A folding propeller blade for a farm drone whose owner breaks blades often and buys the new ones himself. Half of the rotors turn clockwise, seen from above; this blade is for those.

- Two blades a rotor, 762 mm across the tips.
- Pivot: an 8 mm shoulder screw, 36 mm from the rotor's axis.
- The blade lies in a 9.5 mm gap, together with two 0.5 mm washers and a spring that works at 0.7 mm.
- A post 20 mm wide stands 16 mm inboard of the pivot. The blade folds at least 90 degrees each way before touching it.
- Lift per blade: 34 N at 2,560 rpm for most of each flight, 66 N at 3,580 rpm for seconds.
- Torque per blade in hover: 1.45 N m at most.
- Rain, spray, sun.
- 6,000 a year.

Cheap replacement points to moulding, and the load to glass-filled nylon, PA6-GF30. The parting face follows the blade's twist.

The gap less washers and spring leaves 9.5 - 1.0 - 0.7 = 7.8 mm, so eye and neck are that thick. The eye is 30 mm across, 1 mm clear of the post. The 28 mm neck meets the post's corner at 100 degrees.

Outward the chord grows to 64 mm at 95 mm from the pivot and falls to 17 mm at the tip. Pitch falls from 21 to 9 degrees, as the tip moves faster. Edges are 1 mm thick so that they fill.

The root swells to 10.5 mm, which would cool slowly and sink. Four flutes, 1.8 mm wide, core it out from above. Lift compresses that side; the stretched underside stays smooth. I estimate 20 MPa across the bore in hover, and more right at its edge, against about 30 MPa in wet fatigue, so first blades go to a spin test.

The other rotors' blade is its mirror image and fits the same pivot, but on a clockwise rotor it would push the drone down. So the upper face bears the raised letters CW, 6 mm high and 0.3 mm proud, 110 mm from the pivot, where they also show which side goes up. I ask the designer of the other blade for CCW in the same place.

The model, in FreeCAD:

```python
"""Clockwise blade."""

import math
import FreeCAD as App
import Part
from FreeCAD import Vector

MOULD_DRAFT = 1
PROP_D = 762
PIVOT_AT = 36
PIVOT_D = 8
ROOT_T = 7.8
EYE_D = 30
NECK_W = 28
NECK_L = 18
EDGE_LAND = 1  # the blade's edges are this thick
BLADE_ROWS = [  # from the pivot: distance, leading edge, trailing edge, thickness, pitch angle, camber in per cent
    (40, 15, 20, 10.5, 13, 3), (65, 18, 34, 7, 21, 6), (95, 21, 43, 5, 21, 6), (130, 21, 42, 4, 17, 6), (170, 20, 38, 3.8, 14, 6), (210, 18, 33, 3.5, 12, 6),
    (250, 16, 28, 3.1, 11, 6), (290, 13, 23, 2.7, 10, 6), (320, 10, 19, 2.4, 9, 6), (PROP_D / 2 - PIVOT_AT, 3, 14, 2, 9, 6)]
ROOT_FLUTE_INNER, ROOT_FLUTE_OUTER, ROOT_FLUTE_W, ROOT_FLUTE_DRAFT = 3, 9, 1.8, 2  # four flutes core out the root from above and leave its stretched underside smooth
ROOT_FLUTE_SUNK, ROOT_FLUTE_RAMP = 0.5, (5, 8)  # their round floors lie just under the mean line; the inner two sink in past the pivot, the outer two join behind it
MARK_AT, MARK_H, MARK_LINE, MARK_PROUD = 110, 6, 1, 0.3  # the letters CW on the upper face, outward of the flutes
MARK_Z, MARK_TALL = 6, 4  # the letters' middle and height before they are cut to the face


def sin(angle):
    return math.sin(math.radians(angle))


def cos(angle):
    return math.cos(math.radians(angle))


def tan(angle):
    return math.tan(math.radians(angle))


def outline(points):
    """A closed figure in the XZ plane, half the section of a round piece."""
    corners = [Vector(x, 0, z) for x, z in points]
    return Part.Face(Part.makePolygon(corners + corners[:1]))


def mean_line(y, lead, trail, angle, camber):
    """The height of a blade section's middle, y ahead of the blade's axis."""
    return y * tan(angle) + camber / 100 * 4 * (lead - y) * (y + trail) / (lead + trail)


def crowned_section(back, face, land):
    """The wire of a section from its upper and lower curves."""
    crowns = []
    for start, end, side in ((back.EndPoint, face.StartPoint, -1), (face.EndPoint, back.StartPoint, 1)):  # the edges are crowned, for draft
        crown = Part.BezierCurve()
        crown.setPoles([start, (start + end) * 0.5 + Vector(0, side * land * tan(MOULD_DRAFT), 0), end])
        crowns.append(crown)
    return Part.Wire([curve.toShape() for curve in (back, crowns[0], face, crowns[1])])


def aerofoil(x, lead, trail, thick, angle, camber, land=EDGE_LAND):
    """A blade's section at x; the leading edge is at +y, and it is thickest a third of the way along its arched mean line."""
    chord, spots = lead + trail, []
    for f, full in ((0, 0), (0.05, 0.5), (0.15, 0.87), (0.33, 1), (0.55, 0.83), (0.78, 0.46), (1, 0)):
        y = lead - f * chord
        spots.append((y, mean_line(y, lead, trail, angle, camber), (land + full * (thick - land)) / 2))
    steps = [k / (len(spots) - 1) for k in range(len(spots))]
    back, face = Part.BSplineCurve(), Part.BSplineCurve()
    back.interpolate(Points=[Vector(x, y, mean + half) for y, mean, half in spots], Parameters=steps)
    face.interpolate(Points=[Vector(x, y, mean - half) for y, mean, half in spots[::-1]], Parameters=steps)
    return crowned_section(back, face, land)


def root_flute_section(x, y, floor):
    side, rise = ROOT_FLUTE_W / 2 * cos(ROOT_FLUTE_DRAFT), ROOT_FLUTE_W / 2 * (1 - sin(ROOT_FLUTE_DRAFT))
    mouth = side + (ROOT_T - rise) * tan(ROOT_FLUTE_DRAFT)
    left, bottom, right = Vector(x, y - side, floor + rise), Vector(x, y, floor), Vector(x, y + side, floor + rise)
    top_right, top_left = Vector(x, y + mouth, floor + ROOT_T), Vector(x, y - mouth, floor + ROOT_T)
    return Part.Wire([
        Part.Arc(left, bottom, right).toShape(),
        Part.LineSegment(right, top_right).toShape(),
        Part.LineSegment(top_right, top_left).toShape(),
        Part.LineSegment(top_left, left).toShape()])


def root_flute(y, start):
    """The sections of a flute: from its start, a list of (distance, floor), it follows the blade's twist and runs out before the widest chord."""
    *middle, (end, level) = [(NECK_L, 0)] + [(x, mean_line(y, lead, trail, angle, camber)) for x, lead, trail, _, angle, camber in BLADE_ROWS[:3]]
    floors = start + [(x, z - ROOT_FLUTE_SUNK) for x, z in middle] + [(end, level + ROOT_T / 2)]
    return [root_flute_section(x, y, floor) for x, floor in floors]


def make_anticlockwise_blade():
    half, lean = ROOT_T / 2, ROOT_T / 2 * tan(MOULD_DRAFT)
    edge = NECK_W / 2 - lean
    neck = aerofoil(NECK_L, edge, edge, ROOT_T, 0, 0, ROOT_T)
    blade = Part.makeLoft([neck] + [aerofoil(*row) for row in BLADE_ROWS], True, False, False, 8)

    # the neck's flat faces run on into those of the eye
    neck_back = Part.LineSegment(Vector(NECK_L, edge, half), Vector(NECK_L, -edge, half))
    neck_face = Part.LineSegment(Vector(NECK_L, -edge, -half), Vector(NECK_L, edge, -half))
    root = Part.Face(crowned_section(neck_back, neck_face, ROOT_T)).extrude(Vector(-NECK_L, 0, 0))
    eye = outline([(0, -half), (EYE_D / 2 - lean, -half), (EYE_D / 2, 0), (EYE_D / 2 - lean, half), (0, half)])
    eye = eye.revolve(Vector(0, 0, 0), Vector(0, 0, 1), 360)
    blade = root.fuse(eye).removeSplitter().fuse(blade).removeSplitter()

    bend = Part.Face(root_flute_section(0, ROOT_FLUTE_OUTER, -ROOT_FLUTE_SUNK))
    blade = blade.cut(bend.revolve(Vector(0, 0, 0), Vector(0, 0, 1), 180))
    for side in (-1, 1):
        outer = root_flute(side * ROOT_FLUTE_OUTER, [(0, -ROOT_FLUTE_SUNK)])
        inner = root_flute(side * ROOT_FLUTE_INNER, [(ROOT_FLUTE_RAMP[0], half + ROOT_FLUTE_SUNK), (ROOT_FLUTE_RAMP[1], -ROOT_FLUTE_SUNK)])
        blade = blade.cut(Part.makeLoft(outer, True, True))
        blade = blade.cut(Part.makeLoft(inner, True, True))
    blade = blade.cut(Part.makeCylinder(PIVOT_D / 2 + 0.1, 2 * ROOT_T, Vector(0, 0, -ROOT_T)))
    return blade.removeSplitter()


def hand_mark(plain):
    """The letters CW, read from above; they start inside the plain blade and end just over its upper face, which they follow."""
    inside, lean = MARK_H / 2 - MARK_LINE, MARK_TALL * tan(MOULD_DRAFT)
    bottom = MARK_Z - MARK_TALL / 2
    mark = Part.makeCone(MARK_H / 2, MARK_H / 2 - lean, MARK_TALL, Vector(MARK_AT - 4, 0, bottom))
    for x in (MARK_AT - 4, MARK_AT - 1.5):  # the C's inside and its mouth
        mark = mark.cut(Part.makeCone(inside, inside + lean, MARK_TALL, Vector(x, 0, bottom)))
    strokes = []
    for k, angle in enumerate((-72, 72, -72, 72)):  # the W's strokes
        stroke = Part.makeWedge(
            -MARK_H / 2, 0, -MARK_LINE / 2, -MARK_LINE / 2 + lean, -MARK_H / 2 + lean,
            MARK_H / 2, MARK_TALL, MARK_LINE / 2, MARK_LINE / 2 - lean, MARK_H / 2 - lean)
        upright = App.Rotation(Vector(0, 0, 1), angle) * App.Rotation(Vector(1, 0, 0), 90)
        stroke.Placement = App.Placement(Vector(MARK_AT + 1 + 1.7 * k, 0, bottom), upright)
        strokes.append(stroke)
    mark = mark.multiFuse(strokes).removeSplitter()
    return mark.common(plain.translated(Vector(0, 0, MARK_PROUD)))


blade = make_anticlockwise_blade().mirror(Vector(0, 0, 0), Vector(0, 1, 0))
blade = blade.fuse(hand_mark(blade)).removeSplitter()  # after the mirroring, so that it reads the right way round

result = blade
Part.show(result)
```
